This is the upright part of a steered front wheel's knuckle. It joins the wheel's spindle, two ball-joint plates and the brake caliper.

- Datum: the wheel's axis; x forward, z up.
- Spindle: a collar of 33 mm on the axis, of alloy steel 42CrMo4, welded in.
- Ball-joint plates: steel, 70 mm wide, centred on x = 0. The upper one's underside is at z = 76, the lower one's top at z = -107.
- Ball centres: z = 116 and z = -79.
- Caliper: two M10 bolts at x = -70, z = ±45, on the outboard face, which lies 41 mm outboard of the balls.
- Loads: 5 kN upward at the tyre over a bump, 77 mm outboard of the balls, which the lower ball carries; 540 N·m of brake torque.
- Open to spray and stones.
- Yearly number: 600.

The wheel load stands 77 mm outside the ball joints, so it tries to tip the knuckle: 5,000 x 77 / 195 = 2.0 kN at each ball, across the plate. The lower edge is the worst place. The lower ball carries 5 kN, 35 mm inside the plate's middle, and its 2.0 kN acts 28 mm above that edge, which makes 175 + 55 = 230 N·m. At 70 mm wide and 12 mm thick the edge sees 230,000 / 1,680 = 137 MPa. That leaves room for kerb knocks and for the welds.

S355 welds well, and a laser cuts the whole outline from plate. A forging would need dies for only 600 pieces. The spindle's 42CrMo4 does not weld so easily: done cold, it hardens and cracks beside the weld, and the wheel hangs on it. Preheat this joint to about 300 °C, use a low-hydrogen filler and let it cool slowly. The steel beside the weld is still hard and brittle then, so temper the welded knuckle at about 550 °C, before the spindle's bearing seat is ground.

- The top and bottom edges are 70 mm wide, to match the plates welded there.
- An ear reaches back to x = -85, 15 mm past the caliper bolts, so brake torque enters the plate in its own plane.
- The spindle's hole is 33.2 mm, a close fit that locates it for welding. The bolt holes are 11 mm.

CAD program (CadQuery, mm):

```python
"""Knuckle web, lying flat: x is forward, y is up (the brief's z), and the thickness runs along z from 0. The wheel's axis is x = y = 0."""

import cadquery as cq

BOTH = (1, -1)
AXLE_Z = 269

LOWER_Z = 190
UPPER_Z = 385
BALL_DROP = 28
KNUCKLE_T = 12
CALIPER_BOLTS = [(-70, s * 45) for s in BOTH]
WEB_Z = (LOWER_Z - BALL_DROP - AXLE_Z, UPPER_Z - BALL_DROP - KNUCKLE_T - AXLE_Z)
COLLAR_D = 33

(z0, z1), (x, z) = WEB_Z, CALIPER_BOLTS[0]
outline = [(-35, z0), (35, z0), (35, z1), (-35, z1), (x - 15, z + 14), (x - 15, -z - 14), (-35, -z - 24)]

result = (
    cq.Workplane("XY")
    .polyline(outline)
    .close()
    .extrude(KNUCKLE_T)
    .edges("|Z")
    .edges("<X")
    .fillet(14)
    .edges("|Z")
    .edges(cq.selectors.NearestToPointSelector((-35, -z - 24, KNUCKLE_T / 2)))
    .fillet(10)
    .faces(">Z")
    .workplane(origin=(0, 0, 0))
    .hole(COLLAR_D + 0.2)
    .pushPoints(CALIPER_BOLTS)
    .hole(11)
)
```
